Under a printer's tilting cradle sits a small home sensor whose wires need shielding. Design the lid that covers it.

The cradle's underside is flat here. Measured from the sensor's axis (x right, y rear):
- two M3 threads at x = ±11, y = 13;
- the sensor stands 2 mm out of the face, with a nut 7 mm across flats; three thin wires bend from it into a 2.4 mm cable that leaves rearward.

The cradle swings 90° each way about an axis parallel to y, 75.5 mm above the face and over the sensor. A fixed stop has its nearest corner 84.2 mm from that axis; pass it with at least 1.5 mm to spare.

The lid carries no load. 100 a year are needed.

Depth is scarce: the stop's corner leaves 84.2 - 75.5 = 8.7 mm below the face, less the clearance. The lid is a disc 36 mm across and 6.5 deep with a rounded lower edge. Left flat, its underside would pass the stop by only about 1 mm, because its flanks reach further from the tilt axis than its middle. I therefore crown it to a radius of 82.15 mm about that axis, which leaves 2 mm.

Inside, a slot 9 mm wide and 5.6 deep clears nut, sensor and the bend of the wires, and opens to the rear for the cable. The floor under it is 0.9 mm, enough for an unloaded shield.

The screws bear on 3 mm of material, and their heads lie in pockets open to the sides. PA12 powder printing gives the crown and the thin floor without tooling.

The part in FreeCAD (millimetres):

```python
"""Sensor cover. The origin is the disc's centre on the cradle's face, 7 mm behind the sensor's axis; z points up into the cradle."""

import math
import FreeCAD as App
import Part
from FreeCAD import Vector

UP = Vector(0, 0, 1)
FRONT = Vector(0, -1, 0)
CLEAR = {2.2: 2.6, 2.9: 3.4, 3: 3.4, 4: 4.5, 5: 5.5}  # clearance holes
SENSOR_GAP = 0.5
TILT_X = 102
TILT_Z = 146
BED_Y = -81
PAD_LOW = 70.5
STACK_CIRCLE = 18
PULLEY_LOW = 83
BED_SENSOR = (TILT_X, BED_Y + STACK_CIRCLE, PULLEY_LOW - SENSOR_GAP)
LID_Y, LID_D, LID_H, LID_SCREW_X = -56, 36, 6.5, 11
LID_FLAT = 10  # beside this strip the sensor cover is crowned about the tilt axis, and so swings clear of the fixed stop


def outline(start, end, radius):
    """A level line from start to end, grown all round by the radius."""
    along = (end - start).normalize() * radius
    side = Vector(-along.y, along.x, 0)
    edges = [
        Part.LineSegment(start - side, end - side).toShape(),
        Part.Arc(end - side, end + along, end + side).toShape(),
        Part.LineSegment(end + side, start + side).toShape(),
        Part.Arc(start + side, start - along, start - side).toShape(),
    ]
    return Part.Face(Part.Wire(edges))


LID_SCREWS = [(TILT_X + side * LID_SCREW_X, LID_Y + 6, PAD_LOW) for side in (-1, 1)]
CAP_SEAT = 3

screws = [(x - TILT_X, y - LID_Y, -LID_H) for x, y, _ in LID_SCREWS]

cover = Part.makeCylinder(LID_D / 2, LID_H, Vector(0, 0, -LID_H))
rim = [e for e in cover.Edges if abs(e.CenterOfMass.z + LID_H) < 0.01]
cover = cover.makeFillet(LID_H - 2, rim)

crown_radius = math.hypot(TILT_Z - PAD_LOW + LID_H, LID_FLAT / 2)
cover = cover.common(Part.makeCylinder(crown_radius, 2 * LID_D, Vector(0, LID_D, TILT_Z - PAD_LOW), FRONT))

# room for the sensor and the bend of its wires
room = outline(Vector(0, BED_SENSOR[1] - LID_Y, 0), Vector(0, LID_D, 0), 4.5)
cover = cover.cut(room.extrude(Vector(0, 0, 0.9 - LID_H)))

for x, y, z in screws:
    cover = cover.cut(Part.makeCylinder(CLEAR[3] / 2, LID_H, Vector(x, y, z), UP))
    seat = outline(Vector(x, y, -CAP_SEAT), Vector(2 * x, 2 * y, -CAP_SEAT), 3.1)
    cover = cover.cut(seat.extrude(Vector(0, 0, -LID_H)))

result = cover.removeSplitter()
Part.show(result)
```
